Every servo we ship, 100,000 a year, leaves with a two-way lever fitted to its output. The lever pulls control wires on either side. Sizes are in mm, measured from the top of the output shaft.

- Shaft: 20-tooth serration, Ø3.9 over the teeth and Ø3.55 at their roots, 2.8 long. It must go on by finger pressure and not rattle.
- One Ø1.7 screw with a Ø3.1 head holds the lever down along the axis.
- The fixed housing round the shaft ends 3.1 below its top.
- Wires up to Ø0.9 hook in at 6.6 and 9.2 from the axis, on two opposite sides.
- Worst pull: 7.5 N at the outer wire, square to the lever and in its plane.
- Used outdoors, in damp air.

A pull of 7.5 N at 9.2 mm bends the arm most where it leaves the hub, about 6.9 mm from the wire. With an arm 3.0 mm wide and 1.0 mm thick that is 7.5 x 6.9 / 1.5 = 35 MPa. Damp PA6 bears 45, so it holds a stall, with modest margin.

PA6 also gives a little, which the serrated socket needs: it is 0.03 mm smaller than the shaft, for a push fit by finger. Moulding forms the 20 teeth on a core pin.

The hub is 5.5 mm across, leaving 0.8 mm round the socket. The socket is 2.5 mm deep, so the hub stays 0.6 mm clear of the housing. Above it, 1.1 mm of material with a 1.8 mm hole takes the screw's head.

The arms lie flush with the hub's top, which keeps the wires' ends well above the housing. They end 10.7 mm from the axis, leaving 1.0 mm beyond the outer hole.

The part in CadQuery (millimetres):

```python
"""Short horn. z = 0 is the hub's underside, 2.5 below the top of the output shaft; z runs up, along the shaft's axis."""

from math import cos, pi, radians, sin, tan
import cadquery as cq

DRAFT = 0.6
LEAD_IN = 0.1
SPLINE_D = 3.9
SPLINE_ROOT_D = 3.55
SPLINE_TEETH = 20
HUB_D, HUB_H, SOCKET_DEPTH = 5.5, 3.6, 2.5
SPLINE_GRIP = 0.03  # a finger's push fit
ARM_W, ARM_T, LINK_HOLE_D = 3.0, 1.0, 1.0
HORN_HOLE_D = 1.8
SHORT_ARM, SHORT_HOLES = 10.7, (6.6, 9.2)


def polar(r, angle):
    return (r * cos(angle), r * sin(angle))


def serration(tip_d, root_d, teeth):
    step = 2 * pi / teeth
    tooth = [(root_d, -0.4), (tip_d, -0.1), (tip_d, 0.1), (root_d, 0.4)]
    return [polar(d / 2, (k + a) * step) for k in range(teeth) for d, a in tooth]


arms = (
    cq.Workplane("XY", origin=(0, 0, HUB_H - ARM_T))
    .slot2D(2 * SHORT_ARM, ARM_W)
    .pushPoints([(side * r, 0) for r in SHORT_HOLES for side in (1, -1)])
    .circle(LINK_HOLE_D / 2)
    .extrude(ARM_T)
)

hub_r = HUB_D / 2
foot_r = hub_r - (HUB_H - ARM_T) * tan(radians(DRAFT))
hub = (
    cq.Workplane("XZ")
    .polyline([(0, 0), (foot_r, 0), (hub_r, HUB_H - ARM_T), (hub_r, HUB_H), (0, HUB_H)])
    .close()
    .revolve(360, (0, 0, 0), (0, 1, 0))
)

socket = (
    cq.Workplane("XY")
    .polyline(serration(SPLINE_D - SPLINE_GRIP, SPLINE_ROOT_D - SPLINE_GRIP, SPLINE_TEETH))
    .close()
    .extrude(SOCKET_DEPTH)
)

# Lead-in chamfer of the socket
mouth_r = (SPLINE_D - LEAD_IN / 2) / 2
mouth = cq.Workplane(obj=cq.Solid.makeCone(mouth_r + LEAD_IN, mouth_r - LEAD_IN, 2 * LEAD_IN))

horn_hole = cq.Workplane("XY").circle(HORN_HOLE_D / 2).extrude(HUB_H)

result = arms.union(hub).cut(socket).cut(mouth).cut(horn_hole)
```
